- Holds 96 liquid samples for pipetting, spinning and freezing: 2.0 ml each to the brim, 1.8 ml under a sealing mat or frozen under film.
- Datum: centre of the base, x along the length, z up.
- Nest: flange 127.76 x 85.48 mm, 2.41 mm high.
- Pipette heads: 12 x 8 wells at 9 mm pitch, A1 at x -49.5, y +31.5.
- Sealing mat: round mouths, 8.0 to 8.5 mm. Film must seal each mouth separately.
- Lid: upper outline 122.5 to 124.5 x 80.5 to 82.3 mm; top below z 50.
- Centrifuge support mat: centred, 111 x 75 mm, up to z 6. It takes 12.8 kN at 4,000 g, liquid at 1.2 g/ml.
- Sealer: 300 N down on the mouths, flange supported.
- Gripper: 25 N on the middle of a long side or an end, at z 21.8.
- Stacks on its own kind, clear of 0.1 mm film.
- Sees -80 °C, an autoclave at 121 °C, ethanol and bleach.
- 1,000,000 a year, at most 110 g each.

Mouths of 8.4 mm at 9 mm pitch leave 0.6 mm, so neighbouring wells share a wall. Open pockets between the tubes keep the mass near 95 g. Polypropylene stands the autoclave and the rinses, and the quantity pays for an injection mould with one straight pull.

Bores drafted 0.5 degrees and 41.6 mm deep hold 2.05 ml. Water swells by 9% as it freezes: 2.0 ml would become 2.18 ml and lift the film, 1.8 ml becomes 1.96 ml and stays below it. Their round floors, 0.7 mm thick, rest on the support mat in a spin: 12.8 kN on the flange's 0.8 mm lip would be 38 MPa, above yield.

The tubes rise 0.3 mm through the deck, so film presses only on a ring round each mouth.

Twenty-eight ribs tie the outer wells to the skirt. Their feet start 6.2 mm from the well axes, which leaves 111.4 x 75.4 mm for the mat. They end at z 1.1 and the floors at z 1.6, so in a stack the feet stand on the deck below and the floors clear its rims by 0.2 mm.

The model, in build123d:

```python
"""Plate."""

from math import cos, radians, sin, sqrt, tan
from build123d import *

HEIGHT = 43.9  # over the rims
WALL = 1.0
END_WALL = 1.2  # the skirt's ends have only two ribs each to bear a grip
EDGE_R = 0.3
DRAFT = 0.5
SLOPE = tan(radians(DRAFT))
LENGTH, WIDTH = 127.76, 85.48
FLANGE_H, FLANGE_R = 2.41, 2.5
STEP_WALL = 1.2  # carries the skirt out to the lip
LIP_LEAD = 0.2  # chamfer that guides the lip over the deck of a plate below
SIDE_PADS, END_PADS, PAD_PITCH = 4, 2, 27
PAD_D, PAD_INSET = 1.8, 0.7
DECK_L, DECK_W, DECK_R = 123.6, 81.2, 1.8
RIM_H = 0.3  # only the rims touch a sealing film
DECK_Z = HEIGHT - RIM_H
CORNER_CUT, CORNER_DEPTH = 5, 10  # keys at A1 and H1
LABEL_L, LABEL_W, LABEL_Y = 25.5, 5, 22
MARK_DEPTH = 0.1  # of the label field and the pads' marks
COLUMNS, ROWS, PITCH = 12, 8, 9
FIELD_L, FIELD_W = (COLUMNS - 1) * PITCH, (ROWS - 1) * PITCH
MOUTH_D, RIM_D = 8.4, 10
WELL_DEPTH, FLOOR = 41.6, 0.7  # 2.05 ml to the brim, 1.83 ml under a mat's plugs
WEB_W, WEB_Z, WEB_DRAFT = 4.8, 7, 1  # webs blunt the corners of the pockets between the tubes
RIB_ROOT = 1.4  # 1 thick on average, so that the draft leaves 0.7 at the foot
END_RIB_PITCH = 3 * PITCH  # rows C and F
FOOT_Z = 1.1  # in a stack the feet stand on the deck below and keep the floors 0.2 over its rims
FOOT_CLEAR, ARCH_R = 6.2, 0.8  # the feet leave the support mat's 111 x 75 free up to the webs
GATES = GridLocations(4 * PITCH, 5 * PITCH, 3, 2).locations
GATE_Z, GATE_PAD_D = 3.3, 2.4
STANDING = (Align.CENTER, Align.CENTER, Align.MIN)


def housing(inset, end_inset, step_inset):
    """Flange, skirt and deck as a solid; set in by the walls, it is the room under them."""
    with BuildPart() as body:
        spread = DECK_Z * SLOPE
        with BuildSketch():
            RectangleRounded(DECK_L + 2 * (spread - end_inset), DECK_W + 2 * (spread - inset), DECK_R + spread - inset)
        extrude(amount=DECK_Z - inset, taper=DRAFT)

        # Cut corners, each down to a ledge
        deep, low = CORNER_CUT / sqrt(2) + inset, CORNER_DEPTH + inset
        for side in (1, -1):
            diagonal = Plane((-DECK_L / 2, side * DECK_W / 2, DECK_Z), x_dir=(1, -side, 0), z_dir=(-side, -1, 0))
            with BuildSketch(diagonal):
                Polygon((0, 0), (0, -low), (deep - low * SLOPE, -low), (deep, 0), align=None)
            extrude(amount=CORNER_CUT, both=True, mode=Mode.SUBTRACT)
        fillet(body.faces().sort_by(Axis.Z)[-1].edges(), EDGE_R)

        # Flange
        with BuildSketch():
            RectangleRounded(LENGTH - 2 * inset, WIDTH - 2 * inset, FLANGE_R - inset)
        extrude(amount=FLANGE_H - step_inset, taper=DRAFT)
        step = body.faces().filter_by(Plane.XY).sort_by(Axis.Z)[1]
        fillet(step.edges(), EDGE_R)
    return body.part


def well(top_d, tip_z):
    """A drafted round that ends in a ball: a well's bore, or its tube."""
    ball_r = (top_d / 2 - (HEIGHT - tip_z) * SLOPE) / (1 / cos(radians(DRAFT)) - SLOPE)
    blend = (ball_r * cos(radians(DRAFT)), tip_z + ball_r * (1 - sin(radians(DRAFT))))
    with BuildPart() as body:
        with BuildSketch(Plane.XZ.rotated((0, 0, 45))):
            with BuildLine():
                Polyline((0, tip_z), (0, HEIGHT), (top_d / 2, HEIGHT), blend)
                TangentArc((0, tip_z), blend, tangent=(1, 0))
            make_face()
        revolve(axis=Axis.Z)
    return body.part


def blade(root, foot_z, length, draft):
    """A drafted wall along +x that hangs from the deck."""
    with BuildPart() as body:
        with BuildSketch(Plane.YZ.shift_origin((0, 0, DECK_Z - WALL))):
            Trapezoid(root, DECK_Z - WALL - foot_z, 90 - draft, rotation=180, align=(Align.CENTER, Align.MIN))
        extrude(amount=length)
    return body.part


def rib():
    """A blade that runs outward from a well's axis, its foot set off from the well's floor by a round arch."""
    with BuildPart() as body:
        add(blade(RIB_ROOT, FOOT_Z, (LENGTH - FIELD_L) / 2, DRAFT))
        with BuildSketch(Plane.XZ):
            with BuildLine():
                edge = Line((FOOT_CLEAR, FOOT_Z), (FOOT_CLEAR - (WEB_Z - FOOT_Z) * SLOPE, WEB_Z))
                arch = JernArc(edge @ 1, edge % 1, ARCH_R, 180 - 2 * DRAFT)
                Polyline(arch @ 1, (0, WEB_Z), (0, FOOT_Z), edge @ 0)
            make_face()
        extrude(amount=RIB_ROOT, both=True, mode=Mode.SUBTRACT)
    return body.part


room = housing(WALL, END_WALL, STEP_WALL)
with BuildPart() as shell:
    add(housing(0, 0, 0))
    add(room, mode=Mode.SUBTRACT)
    chamfer(shell.faces().sort_by(Axis.Z)[0].inner_wires()[0].edges(), LIP_LEAD)

with BuildPart() as plate:
    # Ejector pads, level with the ribs' feet
    with BuildSketch(Plane.XY.offset(FOOT_Z)) as pads:
        with GridLocations(PAD_PITCH, WIDTH - 2 * PAD_INSET, SIDE_PADS, 2):
            Circle(PAD_D / 2)
        with GridLocations(LENGTH - 2 * PAD_INSET, PAD_PITCH, 2, END_PADS):
            Circle(PAD_D / 2)
    extrude(amount=FLANGE_H - FOOT_Z)

    # Ribs on the long sides and at the ends; pads and ribs end at the shell
    with PolarLocations(FIELD_W / 2, 2, start_angle=90), GridLocations(0, PITCH, 1, COLUMNS):
        add(rib())
    with PolarLocations(FIELD_L / 2, 2), GridLocations(0, END_RIB_PITCH, 1, 2):
        add(rib())
    add(room, mode=Mode.INTERSECT)
    add(shell.part)

    # Label field
    with BuildSketch(Plane.XY.offset(DECK_Z)), Locations((DECK_L / 2 - END_WALL - LABEL_W / 2, LABEL_Y)):
        Rectangle(LABEL_W, LABEL_L)
    extrude(amount=-MARK_DEPTH, mode=Mode.SUBTRACT)

    # The pads' round marks on top of the flange
    extrude(Pos(Z=FLANGE_H - MARK_DEPTH - FOOT_Z) * pads.sketch, amount=EDGE_R, mode=Mode.SUBTRACT)

    # Webs along the rows and the columns
    with Locations((-FIELD_L / 2, 0)), GridLocations(0, PITCH, 1, ROWS):
        add(blade(WEB_W, WEB_Z, FIELD_L, WEB_DRAFT))
    with Locations((0, -FIELD_W / 2)), GridLocations(PITCH, 0, COLUMNS, 1):
        add(blade(WEB_W, WEB_Z, FIELD_W, WEB_DRAFT), rotation=(0, 0, 90))

    # Gate pads
    with Locations(GATES), Locations((0, 0, GATE_Z)):
        Cone(GATE_PAD_D / 2, GATE_PAD_D / 2 + (WEB_Z - GATE_Z) * SLOPE, WEB_Z - GATE_Z, align=STANDING)

    # Wells: the tubes stand through the deck as sealing rims
    with GridLocations(PITCH, PITCH, COLUMNS, ROWS):
        add(well(RIM_D, HEIGHT - WELL_DEPTH - FLOOR))
        add(well(MOUTH_D, HEIGHT - WELL_DEPTH), mode=Mode.SUBTRACT)

result = plate.part
```
